- Job: the rear half of a delivery robot's lower cover, which faces the charging dock. 300 a year; it gets knocked and must be cheap to replace.
- Datum: robot's axis, heights from the floor.
- It stands on a rim at 60 mm, 226 mm in radius. Above, it closes round a plate of 214 mm radius whose top is at 175 mm. A front half meets it at the middle plane. Four blocks, cemented inside its foot at 24° and 78° each side of the rear, hold it down: each takes an M4 screw that comes up through the rim.
- Looking or reaching straight back: camera at 151 mm, behind a pane 60 × 33 mm that is bent to the wall; range sensor, 12 mm in diameter, at 126; three infrared parts, 5 mm, at 104, x = 0 and ±50; six charging pins, 5 mm, at 72 and 86, x = 0 and ±32.
- Pin tips reach 230 mm and need 4 mm of travel.
- Two M20 sonars at 133 mm, 49° each side of the rear.
- A side window, 35.2 × 21.2 mm, sits on each seam at 132 mm.

A half drum this size suits vacuum forming: a simple tool, 2.5 mm ABS, and the same form can serve the front half. The wall leans in by 1.5° to release, from 225 mm radius at the foot to 222 at the top. A flange turns in to 214.6 mm, which stiffens the edge and leaves 0.6 mm to the plate.

The pins fix the radius at the foot. Their tips give 4 mm, down to 226 mm, so a wall at about 224.7 mm lets them work fully.

All openings are cut after forming. Those for the dock are cut straight back, not square to the wall, because the parts behind look that way. They leave 0.5 mm round each pin, infrared part and range sensor. The camera's opening is 50 × 23 mm, so its pane laps 5 mm behind the wall. The sonars get 20.5 mm holes square to the wall. Each end has half a 36 × 22 mm notch for the side window.

CAD program (build123d, mm):

```python
"""Rear shell."""

import math
from build123d import *

BODY_R, DRAFT, SEAM = 225, 1.5, 0.2
WALL = 2.5
LEAN = math.tan(math.radians(DRAFT))
RIM_TOP = 60
LOWER_TOP = 174
UPPER_Z = 214
SHOULDER_Z = 351
CAP_Z = 356
CAP_TOP = 396
SHELL_CORNER = 4
SKIN_GAP = 0.6
FORM_PLAY = 0.1  # room for the trimmed edges and the uneven walls of the formed covers
LIDAR_PLATE_R = 214
UPPER_IN = 188
LOWER_LINE = [(BODY_R - FORM_PLAY * LEAN, RIM_TOP + FORM_PLAY), (BODY_R - (LOWER_TOP - RIM_TOP) * LEAN, LOWER_TOP), (LIDAR_PLATE_R + SKIN_GAP, LOWER_TOP)]
UPPER_LINE = [(BODY_R, UPPER_Z), (BODY_R - (SHOULDER_Z - UPPER_Z) * LEAN, SHOULDER_Z), (211, CAP_Z), (UPPER_IN, CAP_Z)]
CAP_LINE = [(210, CAP_Z + SKIN_GAP), (201.5, CAP_TOP), (148, CAP_TOP)]
DOCK_WINDOW, DOCK_WINDOW_Z, WINDOW_CORNER = (50, 23), 151, 1.6
RANGER_D, RANGER_Z = 13, 126
EYE_D, EYE_Z, EYE_XS = 6, 104, (-50, 0, 50)
PIN_HOLE, PIN_ZS, PIN_XS = 6, (72, 86), (-32, 0, 32)
SONAR_D, SONAR_Z, SONAR_AZ, PANEL_PLAY = 20, 133, 49, 0.5
SIDE_WINDOW, SIDE_CORNER, SIDE_Z = (36, 22), 5, 132


def polar(r, azimuth):
    return r * math.sin(math.radians(azimuth)), -r * math.cos(math.radians(azimuth))


def on_wall(azimuth, z, depth=0):
    """A plane on a tier or on the cap, depth under its outside: z outward, y up the wall."""
    (r0, z0), (r1, z1) = next(line[:2] for line in (CAP_LINE, UPPER_LINE, LOWER_LINE) if z > line[0][1])
    lean = (r0 - r1) / (z1 - z0)
    out = Vector(*polar(1, azimuth), lean).normalized()
    return Plane(Vector(*polar(r0 - (z - z0) * lean, azimuth), z) - out * depth, x_dir=(*polar(1, azimuth + 90), 0), z_dir=out)


REAR_SONARS = [SONAR_AZ, -SONAR_AZ]


def inset(line, wall):
    """The line one wall to the left of the given one; it starts level with it."""
    points = [Vector(*p) for p in line]
    normals = [Vector(a.Y - b.Y, b.X - a.X).normalized() for a, b in zip(points, points[1:])]
    middle = [p + (m + n) * (wall / (1 + m.dot(n))) for p, m, n in zip(points[1:], normals, normals[1:])]
    return [points[0] + Vector(wall / normals[0].X, 0), *middle, points[-1] + normals[-1] * wall]


def formed_wall(line, corner, wall):
    """The section of a vacuum-formed cover."""
    with BuildSketch(Plane.XZ) as section:
        with BuildLine():
            outer = FilletPolyline(*line, radius=corner)
            inner = FilletPolyline(*inset(line, wall), radius=corner - wall)
            Line(outer @ 0, inner @ 0)
            Line(outer @ 1, inner @ 1)
        make_face()
    return section.sketch


def lower_half():
    """Half of the lower tier, with the notches for the side windows."""
    with BuildPart() as shell:
        revolve(formed_wall(LOWER_LINE, SHELL_CORNER, WALL), Axis.Z)
        split(bisect_by=Plane.XZ.offset(SEAM))
        with BuildSketch(Plane.YZ):
            with Locations((0, SIDE_Z)):
                RectangleRounded(*SIDE_WINDOW, SIDE_CORNER)
        extrude(amount=BODY_R, both=True, mode=Mode.SUBTRACT)
    return shell.part


with BuildPart() as shell:
    add(lower_half())
    with BuildSketch(Plane.XZ):
        with Locations((0, DOCK_WINDOW_Z)):
            RectangleRounded(*DOCK_WINDOW, WINDOW_CORNER)
        with Locations((0, RANGER_Z)):
            Circle(RANGER_D / 2)
        with Locations(*[(x, EYE_Z) for x in EYE_XS]):
            Circle(EYE_D / 2)
        with Locations(*[(x, z) for z in PIN_ZS for x in PIN_XS]):
            Circle(PIN_HOLE / 2)
    extrude(amount=BODY_R, mode=Mode.SUBTRACT)
    with Locations(*[on_wall(a, SONAR_Z) for a in REAR_SONARS]):
        Hole((SONAR_D + PANEL_PLAY) / 2, 2 * WALL)

result = shell.part
```
